Two wrist motors sit in a box on the robot's forearm. Close the box's open side so that dust stays out and a fitter can reach the plugs.

Datum: the first screw thread; x forward, y up, seen from inside the box.

- M4 threads, 8.5 mm deep: (0, 0), (0, 75), (70, 75), (124, 63), (124, 0), (62, −3).
- Opening: x 5 to 119, y 4 to 71, its upper front corner cut off from (119, 59) to (78, 71).
- Milled rim: x −9 to 133, y −10 to 85, cut off from (133, 69) to (80, 85).

A soft 1 mm gasket lies on the rim, to be squeezed to 0.8 mm. The nearest motor ends 17 mm inside the rim. The forearm is swung fast, so every gram costs torque. 300 a year.

With 17 mm free behind the rim, nothing calls for a raised cover, so a flat sheet does the job. It is laser-cut from 2 mm aluminium 5052-H32, about a third of the weight of the same sheet in steel.

The outline follows the milled rim 1 mm inside its edge: 140 × 93 mm, with the upper front corner sloped like the casting. No edge stands out to catch, and the gasket is covered all round the opening.

Six 4.5 mm holes match the threads. No two neighbouring screws are more than 75 mm apart, which lets a thin sheet press on a soft gasket between them.

Tumbling takes the burr off the edge, as fitters handle the hatch, and paint finishes it.

CAD program (build123d, mm):

```python
"""Forearm hatch. x is forward, y down, and z points out of the box from the gasket's face; the brief's first screw is at (-390, -59)."""

import math
from collections import namedtuple
from build123d import *

Holes = namedtuple("Holes", "face spots kind size depth sink", defaults=(0,))
X, Y, Z = Vector(1, 0, 0), Vector(0, 1, 0), Vector(0, 0, 1)


def face(origin, normal, x_dir=None):
    return Plane(origin, x_dir or (Y if abs(Vector(normal).X) > 0.99 else X), normal)


def level(z, x=0, y=0):
    return face((x, y, z), Z)


def under(z, x=0, y=0):
    return face((x, y, z), -Z)


def polar(r, angle):
    return r * math.cos(math.radians(angle)), r * math.sin(math.radians(angle))


def flipped(spots):
    """The same spots, seen from the mating face."""
    return [(x, -y) for x, y in spots]


LID_SHEET = 2
CLEAR = {3: 3.4, 4: 4.5, 5: 5.5, 6: 6.6, 8: 9, 10: 11, 12: 13.5, 14: 15.5, 16: 18}
BEAM_R = 53
BEAM_SLOPE = 16.5
HEAD_REAR, HEAD_FRONT, HEAD_UNDER, HEAD_TOP, HEAD_FAR = -402, -254, 47, 147, -54
HATCH_TAPS = Holes(under(HEAD_FAR), flipped([(-390, 59), (-390, 134), (-320, 134), (-266, 122), (-266, 59), (-328, 56)]), "tap", 4, 8.5)


def figure(corners):
    """A closed outline through (x, y) corners; a third number rounds that corner."""
    with BuildSketch() as sketch:
        with BuildLine():
            Polyline([c[:2] for c in corners], close=True)
        make_face()
        for x, y, r in (c for c in corners if len(c) > 2):
            fillet(sketch.vertices().sort_by_distance((x, y, 0))[0], r)
    return upward(sketch.face())


def upward(outline):
    return outline if outline.normal_at().Z > 0 else -outline


def disc(r, x=0, y=0):
    return Face(Wire.make_circle(r, level(0, x, y)))


def pad(outline, plane, high, taper=0, edge=0, mode=Mode.ADD):
    """Extrudes an outline from a plane, with draft, and rounds its far edge."""
    with BuildPart() as part:
        extrude(plane * outline, high, taper=taper)
        if edge:
            fillet(part.faces().sort_by(Axis(plane.origin, plane.z_dir))[-1].outer_wire().edges(), edge)
    return add(part.part, mode=mode)


def beam_edge(across, x=None, y=None):
    """A point on a line that runs along the beam, so far above its middle."""
    c, s = polar(1, BEAM_SLOPE)
    return (x, (across - x * s) / c) if y is None else ((across - y * c) / s, y)


def head_plan(inset):
    rear, front, low, top, r = HEAD_REAR + inset, HEAD_FRONT - inset, HEAD_UNDER - 1 + inset, HEAD_TOP - inset, max(17 - inset, 8)
    return figure([(rear, low, r), (front, low, r), (*beam_edge(BEAM_R - inset, x=front), r), (*beam_edge(BEAM_R - inset, y=top), 150), (rear, top, r)])


def far_side(outline):
    """An outline as seen from the far side."""
    return upward(outline.mirror(Plane.XZ))


def plate(outline, thick, *holes, plane=Plane.XY):
    """A flat plate with round holes: (diameter, spots)."""
    pad(outline.cut(*[disc(d / 2, x, y) for d, spots in holes for x, y in spots]).face() if holes else outline, plane, thick)


with BuildPart() as part:
    plate(far_side(head_plan(4)), LID_SHEET, (CLEAR[4], HATCH_TAPS.spots))

result = part.part
```
